The first segment of a robot's little finger, next to the palm. It bends 90° at each end. Datum: the joint at the palm, axis x; the finger hangs along −z and bends toward −y.

Requirements:
- Palm side: a tongue 8 wide with a 2 mm joint pin. At its back a heel, as wide as the tongue, reaches 6 below the joint. A servo rod pulls on a second 2 mm pin, 3.9 in front of the joint and 3.9 below it, with up to 100 N.
- Far joint at z −34, also on a 2 mm pin. The next segment's fork has an 8.6 mm gap, and at the back its floor lies 6.1 below the joint.
- A steel link, 1.2 thick, runs through the segment from behind the palm joint to the front of the far joint.
- Another link starts from a 2 mm pin, 3.9 behind the far joint and 3.9 below it.
- A straight finger that is pushed backward must not load the servo.
- 10 a year.

Everything turns on where four small pins sit, so the segment is sintered PA12 with its pin holes reamed: 1.97 where a pin is held, 2.03 where it turns.

It is 15 wide and 16 deep, with rounded corners. At the palm it forks round the tongue with 0.3 a side, and each cheek is 3.2 thick. The rod's 100 N give 100 / (2 × 3.2 × 2) = 8 MPa at the pin.

A slit 2 mm wide runs the whole length, so that the link can cross from back to front as the finger bends. It also splits the tongue at the far end, 8 wide, where the next link starts.

Behind this tongue a heel reaches 6 mm past the joint. The next segment comes to rest on it when the finger is straight, so a push from the front goes into the nylon and not into the links and servo. At the palm this segment rests in the same way: the floor of its fork, 6.1 below the joint, meets the heel of the palm's tongue, which keeps the push off the servo's rod.

The part in build123d (millimetres):

```python
"""Little first phalanx."""

import math
from functools import cache
from build123d import *

def polar(radius, angle):
    return radius * math.cos(math.radians(angle)), radius * math.sin(math.radians(angle))


def both(span):
    return [span, (-span[1], -span[0])]


TIGHT = {d: round(d - 0.03, 2) for d in (2, 3, 4, 5, 6, 10)}  # reamed, for a pressed pin or axle
RUNNING = {2: 2.03, 3: 3.03, 4: 4.03, 5: 5.1}  # reamed or drilled in nylon, for a pin to turn or slide in
PHALANGES = {"": (43, 23, 28), "Little ": (34, 20, 21)}
FINGER_HALF = 7.5
FINGER_R = 8
KNUCKLE_HALF = 4
LINK_PIN = 3.9
HEEL = 6  # a knuckle's stop lies this far beyond its joint
ADD, CUT, KEEP = Mode.ADD, Mode.SUBTRACT, Mode.INTERSECT
SKETCH = {"x": Plane.YZ, "y": Plane.XZ, "z": Plane.XY}  # a sketch across x has (y, z), across y (x, z), across z (x, y)
AXES = {"x": Vector(1, 0, 0), "y": Vector(0, 1, 0), "z": Vector(0, 0, 1)}


def outline(corners):
    """A sketch through corners (a, b), or (a, b, radius) where they are rounded."""
    spots, edges, ends = [Vector(c[0], c[1]) for c in corners], [], []
    for k, corner in enumerate(corners):
        here = spots[k]
        if len(corner) < 3:
            ends.append((here, here))
            continue
        back, on = (spots[k - 1] - here).normalized(), (spots[(k + 1) % len(spots)] - here).normalized()
        half, radius = math.radians(back.get_angle(on)) / 2, corner[2]
        ends.append((here + back * (radius / math.tan(half)), here + on * (radius / math.tan(half))))
        edges.append(Edge.make_three_point_arc(ends[k][0], here + (back + on).normalized() * (radius / math.sin(half) - radius), ends[k][1]))
    edges += [Edge.make_line(ends[k - 1][1], ends[k][0]) for k in range(len(ends)) if (ends[k - 1][1] - ends[k][0]).length > 1e-5]
    return Face(Wire(edges))


def hull(*discs):
    """A sketch stretched round discs (a, b, radius) that are listed anticlockwise."""
    ways = [math.degrees(math.atan2(q[1] - p[1], q[0] - p[0]) - math.acos((p[2] - q[2]) / math.dist(p[:2], q[:2]))) for p, q in zip(discs, discs[1:] + discs[:1])]
    rim = lambda disc, way: Vector(disc[:2]) + Vector(polar(disc[2], way))
    edges = []
    for k, disc in enumerate(discs):
        edges.append(Edge.make_three_point_arc(rim(disc, ways[k - 1]), rim(disc, ways[k - 1] + (ways[k] - ways[k - 1]) % 360 / 2), rim(disc, ways[k])))
        edges.append(Edge.make_line(rim(disc, ways[k]), rim(discs[(k + 1) % len(discs)], ways[k])))
    return Face(Wire(edges))


def oblong(a, b, radius=0):
    return outline([(p, q, radius) if radius else (p, q) for p, q in ((a[0], b[0]), (a[1], b[0]), (a[1], b[1]), (a[0], b[1]))])


def disc(d, at=(0, 0)):
    return Face(Wire.make_circle(d / 2, Plane((*at, 0))))


def prism(axis, sketch, span):
    sketch = sketch if isinstance(sketch, Face) else outline(sketch)
    return Solid.extrude((SKETCH[axis] * sketch).translate(AXES[axis] * span[0]), AXES[axis] * (span[1] - span[0]))


def pad(axis, sketch, *spans, mode=ADD):
    """Extrudes a sketch along the axis over each span."""
    add([prism(axis, sketch, span) for span in spans], mode=mode)


def pocket(axis, sketch, *spans):
    pad(axis, sketch, *spans, mode=CUT)


def block(x, y, z, radius=0, mode=ADD):
    pad("z", oblong(x, y, radius), z, mode=mode)


def boss(axis, d, span, spots=((0, 0),), mode=ADD):
    add([prism(axis, disc(d, spot), span) for spot in spots], mode=mode)


def hole(axis, d, span, spots=((0, 0),)):
    boss(axis, d, span, spots, CUT)


def turned(profile, axis="z", mode=ADD):
    """Revolves a profile of (radius, height) about the axis."""
    plane = {"z": Plane.XZ, "y": Plane.XY, "x": Plane((0, 0, 0), (0, 1, 0), (0, 0, -1))}[axis]
    add(Solid.revolve(plane * outline(profile), 360, Axis((0, 0, 0), AXES[axis])), mode=mode)


def knuckle(z):
    """The tongue at a segment's far end, slit for its link and cut back where the next segment's cross pin swings. Its heel stops a straight finger, so that a push doesn't load the servo."""
    r = FINGER_R + 0.3
    with Locations((0, 0, z)):
        pocket("x", (disc(2 * r) + outline([(10, 0), (0, 0), (0, r), (-12, r), (-12, -12), (10, -12)])).face(), *both((KNUCKLE_HALF, 10)))
        pocket("x", (outline([(0, 0), (-4.5, 10), (-12, 10), (-12, -10), (-4.5, -10)]) & oblong((-12, 0), (-12, r))).face() - disc(8.4), (-10, 10))
        block((-KNUCKLE_HALF, KNUCKLE_HALF), (0, FINGER_R - 0.2), (-HEEL, 0))
        block((-1, 1), (-12, 12), (-12, r), mode=CUT)
        hole("x", RUNNING[2], (-10, 10))
        hole("x", TIGHT[2], (-10, 10), [(LINK_PIN, -LINK_PIN)])


def phalanx(length, tip=False):
    """It hangs from its joint at the origin and bends toward -y."""
    r = FINGER_R + 0.3
    with BuildPart() as part:
        pad("x", hull((0, -length + FINGER_R * tip, FINGER_R), (0, 0, FINGER_R)), (-FINGER_HALF, FINGER_HALF))
        if tip:
            turned([(0, 9), (8.9, 9), (8.9, -5, 20), (6.6, -length, 6.2), (0, -length)], mode=KEEP)
        else:
            pad("z", oblong((-FINGER_HALF - 0.1, FINGER_HALF + 0.1), (-FINGER_R - 0.1, FINGER_R + 0.1), 5), (-length - 9, 9), mode=KEEP)
            knuckle(-length)
            block((-1, 1), (-6.6, 6.6), (-length, 0), mode=CUT)
            block((-1, 1), (-12, 0), (-14, 0), mode=CUT)
        pocket("x", (disc(2 * r) + outline([(11, -HEEL - 0.1), (11, 12), (-12, 12), (-12, -r), (0, -r), (0, -HEEL - 0.1)])).face(), (-KNUCKLE_HALF - 0.3, KNUCKLE_HALF + 0.3))
        hole("x", TIGHT[2], (-10, 10), [(0, 0), (-LINK_PIN, -LINK_PIN)])
    return part.part


@cache
def make_little_first_phalanx():
    return phalanx(PHALANGES["Little "][0])


result = make_little_first_phalanx()
```
